Background: a diver's valve has a soft rubber handwheel, which needs a hard core to drive the stem. Heights are from the core's underside.
- Underneath: a PTFE washer, 16 mm across, on which the core turns.
- Stem: a 6.4 mm square, its corners rounded to 7.92 mm, up to 8.3 mm.
- Spring: 12.5 mm across, 13.8 mm long as fitted, pressing the core down. Its upper end is at 21.3 mm.
- Above the spring, a nut head 13.5 mm across reaches 24.3 mm and must be protected but open to a screwdriver.
- Rubber is moulded round the outside. Between its ribs the wheel narrows to 31.5 mm across at the core's top, and at least 3.5 mm of rubber must remain there.
- 5 N m in either direction, and hard pulls upward. The drive must hold even if the rubber's bond fails.
- Salt water; 5,000 a year.

The rubber's shear falls with the square of the core's diameter, so the core is as large as the rubber allows: 24 mm. At 5 N m that gives 0.3 MPa. A cup shape, 25 mm tall, stiffens the upper half of the grip and leaves a 16 mm well for spring and nut.

Eight half-round flutes, 2.5 mm deep, drive the rubber by shape, with no need of a bond. They run out into a groove turned down to 18.5 mm, and rubber in that groove resists an upward pull. The flutes still leave 1.5 mm of wall round the well.

The floor is 7.5 mm thick, which puts the spring at its fitted length and gives the square a long bearing. The 6.5 mm square hole goes right through, so it can be broached after a 6.7 mm pilot. A 15 mm boss, 1.5 mm high, runs on the washer.

It is turned from brass C360 bar and nickel-plated.

The model, in CadQuery:

```python
"""Handwheel insert."""

import cadquery as cq

HUB_D, HUB_HEIGHT, HUB_BOSS_D, HUB_BOSS = 24, 25, 15, 1.5
FLUTES, FLUTE_D = 8, 5  # half round, from the top down to the groove
HUB_GROOVE_D, HUB_GROOVE_WIDTH, HUB_GROOVE_AT = 18.5, 2, 4.5  # holds the rubber against a pull
HUB_SQUARE, HUB_PILOT, HUB_BORE, HUB_FLOOR = 6.5, 6.7, 16, 7.5


def make_hub_blank():
    """The outside of the handwheel insert, on which the rubber is moulded."""
    hub = (
        cq.Workplane("XY")
        .circle(HUB_BOSS_D / 2)
        .extrude(HUB_BOSS)
        .faces(">Z")
        .workplane()
        .circle(HUB_D / 2)
        .extrude(HUB_HEIGHT - HUB_BOSS)
    )
    groove = (
        cq.Workplane("XY", origin=(0, 0, HUB_GROOVE_AT))
        .circle(HUB_D)
        .circle(HUB_GROOVE_D / 2)
        .extrude(HUB_GROOVE_WIDTH)
    )
    flutes = (
        cq.Workplane("XY", origin=(0, 0, HUB_GROOVE_AT))
        .polarArray(HUB_D / 2, 180 / FLUTES, 360, FLUTES)
        .circle(FLUTE_D / 2)
        .extrude(HUB_HEIGHT)
    )
    return hub.cut(groove).cut(flutes)


square = cq.Workplane("XY").rect(HUB_SQUARE, HUB_SQUARE).extrude(HUB_HEIGHT)

result = (
    make_hub_blank()
    .faces(">Z")
    .workplane(origin=(0, 0, HUB_HEIGHT))
    .cboreHole(HUB_PILOT, HUB_BORE, HUB_HEIGHT - HUB_FLOOR)
    .cut(square)
)
```
